A lifting rope enters the back of a crane's jib hub through a hole, and the hub's wall needs backing there. Measure from the rope's centre line, which meets the hub square on.

The hub is a steel tube, 133.35 mm outside with a 3.2 mm wall, and its axis is vertical. The rope hole in it is 14 mm. The rope is 3 mm, runs level and pulls with up to 235 N; it must not touch anything here.

A 12 mm cross pin comes out of the hub 32 mm below the rope and is fitted and removed by hand. The underside of the jib's tail is 117 mm above the rope. The hub passes the jib's bending moment to the mast. One per crane, 40 a year, used outdoors and on wet sites.

The hole takes 14 × 3.2 = 45 mm² out of the hub's wall, and the backing should put back more than that. A block of S235 plate, 25 mm wide and 12.7 mm thick, leaves (25 − 14) × 12.7 = 140 mm² beside the hole. It is laser-cut, drilled for the rope and welded on, then coated with the hub.

It stays flat. Against the round tube its long edges stand off only 1.2 mm, which the weld bridges, so there is no curved face to machine.

The block is 48 mm high but sits off centre: 35 mm above the rope and 13 mm below. That keeps its lower edge 13 mm clear of the cross pin. The hole is 14 mm like the hub's, which leaves 5.5 mm all round the rope. The corners are rounded to 4 mm.

The model, in build123d:

```python
"""Rope boss. Backs the hub where the rope enters it.

The origin is the middle of the block's outer face, 11 mm above the rope's centre line; y points up and z toward the hub.
ROPE_Z and ROPE_BOSS_Z are the heights of the rope and of the block's middle above the floor.
"""

from build123d import *

SLAB = 12.7
ROPE_WAY = 14
ROPE_Z = 2070
ROPE_BOSS, ROPE_BOSS_Z = (25, 48), 2081


def holes(d, points):
    """Holes right through, along z."""
    with Locations(*points):
        Hole(d / 2)


def rectangle(w, h, r=0, centre=(0, 0)):
    with BuildSketch() as shape:
        with Locations(centre):
            RectangleRounded(w, h, r) if r else Rectangle(w, h)
    return shape.sketch


with BuildPart() as boss:
    extrude(rectangle(*ROPE_BOSS, 4), SLAB)
    holes(ROPE_WAY, [(0, ROPE_Z - ROPE_BOSS_Z)])

result = boss.part
```
